A toy bird sits banked on top of a turning post. Design the piece that joins them; 20,000 are needed a year.

The post is an upright strip, 6 mm wide and 3 mm thick, with a rounded top. Take the centre of its top hole, on its front face, as datum: y runs back through the post, z up. The next hole is 6 mm lower. The post's top is at z 3.

The wing plate's flat underside rises toward the back at 24 degrees. Its two holes for this joint meet that underside at (y 3.85, z 10.55) and (y 9.33, z 12.99).

Pupils set the rivets by hand. Each joins two 3 mm layers through 4 mm holes, with counterbores 5 mm across and 0.7 mm deep.

When a pupil holds the bird, up to 0.11 N·m acts about the post's axis. Use is indoors.

Two flat faces at a fixed angle have to meet, and the bank must not sag, so this is one rigid angle. It is injection-moulded in ABS, with slides for the holes.

One leg hangs in front of the post and the other rises at 24 degrees under the wing. Both are 3 mm thick, as the rivets' grip asks, and 6 mm wide like the post. Each has two holes 6 mm apart, so neither plate can swivel. The first hole lies 7.5 mm from the outer corner on both legs. That lifts the sloping leg clear of the post's top.

Held by hand, the rising leg bends in its own plane. At a hole, with its counterbores, the section modulus is about 10 mm³, so 0.11 N·m gives roughly 11 MPa. ABS bears that easily.

The outer corner is rounded by 3 mm and the ends are round. The inner corner is rounded by 1 mm, because all the torque passes it, and ABS tends to crack from a sharp notch. The post's top, 1.9 mm below the rounding, and the counterbores stay clear of it.

The model, in build123d:

```python
"""Tall connector. The origin is the outer corner before rounding, at y -3, z 7.5 from the brief's datum; the axes run the same way."""

import math
from build123d import *

PITCH = 6
T = 3
HOLE = 4
CBORE, CBORE_DEPTH = 5, 0.7
TALL_BANK = 24
TALL_REACH = 7.5
CONNECTOR_HOLE = 7.5
INNER_ROUND = 1  # all the torque passes the inner corner
HANGING = (Align.CENTER, Align.CENTER, Align.MAX)


def polar(radius, angle, about=(0, 0)):
    return about[0] + radius * math.cos(math.radians(angle)), about[1] + radius * math.sin(math.radians(angle))


bank = TALL_BANK
reach = TALL_REACH

end, mitre = CONNECTOR_HOLE + PITCH, T * math.tan(math.radians(45 - bank / 2))
tip = polar(reach + PITCH, bank)
legs = Rot(bank, 0, 0) * Pos(0, reach, -T / 2), Rot(-90, 0, 0) * Pos(0, CONNECTOR_HOLE, T / 2)
with BuildPart() as angle:
    with BuildSketch(Plane.YZ) as profile:
        Polygon((0, 0), (0, -end), (T, -end), (T, -mitre), polar(T, bank - 90, tip), tip, align=None)
        fillet(profile.vertices().sort_by_distance((0, 0, 0))[1], INNER_ROUND)  # the inner corner is the second nearest
        fillet(profile.vertices().sort_by_distance((0, 0, 0))[0], T)
    extrude(amount=PITCH / 2, both=True)
    with Locations(*[leg * Pos(0, PITCH) for leg in legs]):
        Cylinder(PITCH / 2, T)
    with Locations(*[leg * Pos(0, hole * PITCH) for leg in legs for hole in (0, 1)]):
        Cylinder(HOLE / 2, T, mode=Mode.SUBTRACT)
        with Locations(*[Rot(turn, 0, 0) * Pos(0, 0, T / 2) for turn in (0, 180)]):  # counterbores that taper by half the bank
            Cone(CBORE / 2 - 0.07, CBORE / 2 + 0.08, CBORE_DEPTH, align=HANGING, mode=Mode.SUBTRACT)

result = angle.part
```
